At the right end of an aircraft's canard, a piece has to grip a 25 mm carbon boom from above and carry the canard's form out to it. Positions are from the boom's axis at the clamp's middle. The canard ends 40 mm inboard, with a chord of 91 mm, 13.5% thickness and 3° of incidence; its leading edge is 30 mm ahead and 11 mm up. Its 8 mm carbon spar arrives 14 mm ahead and 10 mm up, and runs on 23 mm toward the boom, swept forward by 24°. A 6 mm peg arrives 19 mm behind the axis and 8 mm up. A metal cap, 84 x 46 mm, closes the clamp from below with four M3 screws at ±34 mm along and ±19 mm across. A rotor on the boom may load the joint with 35 N. Three are needed a year.

The piece joins a swept wing section to a round tube, a shape that would be slow to mill. Sintered PA12 makes it in one, printed on the clamp's split face.

The upper clamp half stops 0.5 mm above the boom's axis, so the screws squeeze the tube before the halves meet. It reaches 17 mm above the axis and is 31 mm wide at the waist. Ears 46 mm wide at each end take the screws, and a shallow pocket over the tube between them saves weight.

The canard's section carries on outboard to the clamp. Its underside stays 1 mm above the boom's axis, so the cap can come up below it. Spar and peg enter separate holes about 33 mm apart along the chord. The spar takes most of the bending, and the pair together stop the joint from twisting under the rotor's load.

The model, in FreeCAD:

```python
"""Right canard saddle, in the aircraft's axes: x forward, y to the left, z up. The boom's axis at the clamp's middle lies at (665, -395, 124). The left one is built first, then mirrored."""

import math
import FreeCAD as App
import Part
from FreeCAD import Vector

SIDES = (-1, 1)  # right, left
BOOM_Y = 395
BOOM_Z = 124
BOOM_D = 25
SPLIT = 0.5  # each half of a clamp stops this far short of the tube's axis, so that the screws squeeze it
CAP_LENGTH, CAP_WIDTH, CAP_DEPTH, CAP_CORNER, CAP_SCREW_X, CAP_SCREW_Y = 84, 46, 17, 5, 34, 19
SADDLE_TOP, SADDLE_WAIST, SADDLE_EAR = 17, 31, 16
CANARD_CLAMP_X = 665
PEG_LENGTH = 6
PRINT_PLAY = 0.3
CANARD_Y, CANARD_X, CANARD_Z, CANARD_CHORD = (70, 380), (572, 706), (157, 133), (122, 88)
CANARD_THICK, CANARD_INCIDENCE = 0.135, 3
CANARD_TIP_Y = 355
CANARD_PEG_CHORD, CANARD_PEG_D = 0.54, 6  # the peg at the tip shares the boom's load with the spar
TRAILING_EDGE = 1.2  # blunt enough to print
CLEAR = {2.2: 2.3, 3: 3.4, 4: 4.5}


def rod(d, a, b):
    return Part.makeCylinder(d / 2, (b - a).Length, a, b - a)


def block(x0, x1, y0, y1, z0, z1):
    return Part.makeBox(x1 - x0, y1 - y0, z1 - z0, Vector(x0, y0, z0))


def corners(x, y):
    return [(i * x, j * y) for i in (-1, 1) for j in (-1, 1)]


def between(pair, y):
    return pair[0] + (pair[1] - pair[0]) * (y - CANARD_Y[0]) / (CANARD_Y[1] - CANARD_Y[0])


def half_thick(y, f):
    """Half the thickness of a NACA four-digit section at the part f of its chord."""
    return between(CANARD_CHORD, y) * 5 * CANARD_THICK * (0.2969 * math.sqrt(f) - 0.126 * f - 0.3516 * f ** 2 + 0.2843 * f ** 3 - 0.1036 * f ** 4) + f * TRAILING_EDGE / 2


def spot(y, f, side=0):
    """The point at the part f of the chord: on the mean line (0), or on the upper (1) or lower (-1) skin."""
    c = between(CANARD_CHORD, y)
    mean = -f * math.tan(math.radians(CANARD_INCIDENCE))
    return Vector(between(CANARD_X, y) - f * c, y, between(CANARD_Z, y) + mean * c + side * half_thick(y, f))


def spline(points, start, end):
    """A cubic spline through the points, one unit of parameter apart, with the given derivatives at its ends."""
    last = len(points) - 1
    a, b = [0.0], [start]
    for i in range(1, last):
        a.append(1 / (4 - a[-1]))
        b.append(((points[i + 1] - points[i - 1]) * 3 - b[-1]) * a[-1])
    slopes = [start] * last + [end]
    for i in range(last - 1, 0, -1):
        slopes[i] = b[i] - slopes[i + 1] * a[i]
    before = [p - m * (1 / 3) for p, m in zip(points, slopes)]
    after = [p + m * (1 / 3) for p, m in zip(points, slopes)]
    poles = [points[0], after[0]]
    poles += [after[i] * 2 - before[i + 1] for i in range(1, last)]
    poles += [before[last], points[last]]
    curve = Part.BSplineCurve()
    curve.buildFromPolesMultsKnots(poles, [4] + [1] * (last - 1) + [4], [float(k) for k in range(last + 1)], False, 3)
    return curve.toShape()


def foil(y):
    """The section at y."""
    parts = [(k / 12) ** 2 for k in range(13)]
    upper, lower = ([spot(y, f, side) for f in parts] for side in (1, -1))
    up = Vector(0, 0, (upper[1] - lower[1]).Length / 2)
    curves = [spline(points, up * side, (points[-1] - points[-2]) * 1.04) for points, side in ((upper, 1), (lower, -1))]
    return Part.Wire([curves[0], Part.LineSegment(upper[-1], lower[-1]).toShape(), curves[1]])


def blade(y0, y1):
    """The surface between two stations, as a solid."""
    return Part.makeLoft([foil(y0), foil(y1)], True, True)


SPAR_START = spot(55, 0.18)
SPAR_WAY = (spot(56, 0.18) - SPAR_START).normalize()
SPAR_LENGTH, SPAR_D = 355, 8


def spar_bore():
    return rod(SPAR_D + PRINT_PLAY, SPAR_START, SPAR_START + SPAR_WAY * (SPAR_LENGTH + 1))


def peg(y, f, way, play, d):
    """A peg on the outer end of a panel, or with play its hole in the next one."""
    at = spot(y, f)
    return rod(d + play, at - way * 2, at + way * (PEG_LENGTH + 4 * play))


def trough(length=400):
    return rod(BOOM_D, Vector(-length / 2, 0, 0), Vector(length / 2, 0, 0))


def saddle():
    """The upper half of a boom clamp; four M3 pass through each cap and its ears, to nuts on top."""
    x = CAP_LENGTH / 2 - CAP_CORNER
    waist = block(-x, x, -SADDLE_WAIST / 2, SADDLE_WAIST / 2, SPLIT, SADDLE_TOP)
    ears = []
    for s in SIDES:
        x = s * CAP_SCREW_X
        ear = block(x - SADDLE_EAR / 2, x + SADDLE_EAR / 2, -CAP_WIDTH / 2, CAP_WIDTH / 2, SPLIT, SADDLE_TOP)
        upright = [e for e in ear.Edges if e.BoundBox.ZLength > 1]
        ears.append(ear.makeFillet(CAP_CORNER, upright))
    return waist.multiFuse(ears).removeSplitter()


def saddle_holes():
    return [trough()] + [rod(CLEAR[3], Vector(x, y, 0), Vector(x, y, SADDLE_TOP)) for x, y in corners(CAP_SCREW_X, CAP_SCREW_Y)]


def saddle_relief(x0, x1):
    """A pocket over the tube between the ears, which saves weight."""
    return block(x0, x1, 2 - SADDLE_WAIST / 2, SADDLE_WAIST / 2 - 2, 0, SADDLE_TOP - 2.5)


def make_left_canard_saddle():
    """It carries on the canard's section as far as the boom."""
    at = Vector(CANARD_CLAMP_X, BOOM_Y, BOOM_Z)
    p = blade(CANARD_TIP_Y, BOOM_Y - BOOM_D / 2 - 1)
    p = p.cut(block(-CAP_LENGTH, CAP_LENGTH, -CAP_WIDTH / 2 - 1, 0, -CAP_DEPTH, SPLIT).translated(at))  # room for the cap, which the section here already clears
    p = p.fuse(saddle().translated(at)).removeSplitter()
    holes = [h.translated(at) for h in saddle_holes() + [saddle_relief(-24, 10)]]
    holes += [spar_bore(), peg(CANARD_TIP_Y, CANARD_PEG_CHORD, SPAR_WAY, PRINT_PLAY, CANARD_PEG_D)]
    for hole in holes:
        p = p.cut(hole)
    return p.removeSplitter()


piece = make_left_canard_saddle()

result = piece.mirror(Vector(0, 0, 0), Vector(0, 1, 0))
Part.show(result)
```
